Inside the deep, tapered root of a welded jib, this part keeps two side plates, 8 mm thick, in shape where the box is tall. The sides are 200 mm apart inside. Above is the flat underside of a tube, the datum. Below is a floor plate whose upper face lies 588 mm down at this part's middle plane and rises toward the nose at 19.6°. Welds run along the floor's two lower corners. One side plate closes the box last, so nothing can be welded to it from within. The jib carries a 1,000 kg spool nearly 4 m out and swings there and back about ten times an hour. Three a year.

The box fixes the outline, so what remains to choose is thickness, edges and how much to cut away.

It is 10 mm S355 plate, 200 mm wide and 586 mm high. The lower edge is cut square, although the floor slopes. It therefore touches on the nose side and leaves a gap of 3.6 mm on the root side, which the weld fills; bevelling one plate would cost more than that weld. The two lower corners are clipped by 20 mm to clear the welds along the floor.

A slot of 446 × 80 mm takes out 2.7 kg. It leaves 60 mm of plate beside each wall and 70 mm above and below.

The part is welded to the tube, the floor and the first side plate. The last side only rests against it.

The model, in CadQuery:

```python
"""Long diaphragm, drawn lying flat: y = 0 is the tube's underside, y points up and z toward the nose."""

import math
import cadquery as cq

LUG_END = 235
JIB_TOP = 3950
NOSE_DEEP = 400
ROOT_DEEP = 1200
JIB_WIDE = 200
NOSE_BOTTOM, ROOT_BOTTOM = JIB_TOP - NOSE_DEEP, JIB_TOP - ROOT_DEEP
TAPER_END = 2480
KEEL_THICK = 10
TAPER = math.degrees(math.atan2(ROOT_DEEP - NOSE_DEEP, TAPER_END - LUG_END))
DIAPHRAGM_X = (800, 1340, 1600)  # from the jib's hinge axis to the middle planes of its three diaphragms; this is the first


keel_top = lambda x: ROOT_BOTTOM + (x - LUG_END) * math.tan(math.radians(TAPER)) + KEEL_THICK / math.cos(math.radians(TAPER))
x = DIAPHRAGM_X[0]

half, low = JIB_WIDE / 2, keel_top(x + KEEL_THICK / 2) - NOSE_BOTTOM

result = (
    cq.Workplane("XY")
    .polyline([(-half, 0), (-half, low + 20), (20 - half, low), (half - 20, low), (half, low + 20), (half, 0)])
    .close()
    .moveTo(0, low / 2)
    .slot2D(-low - 140, 80, 90)
    .extrude(KEEL_THICK)
)
```
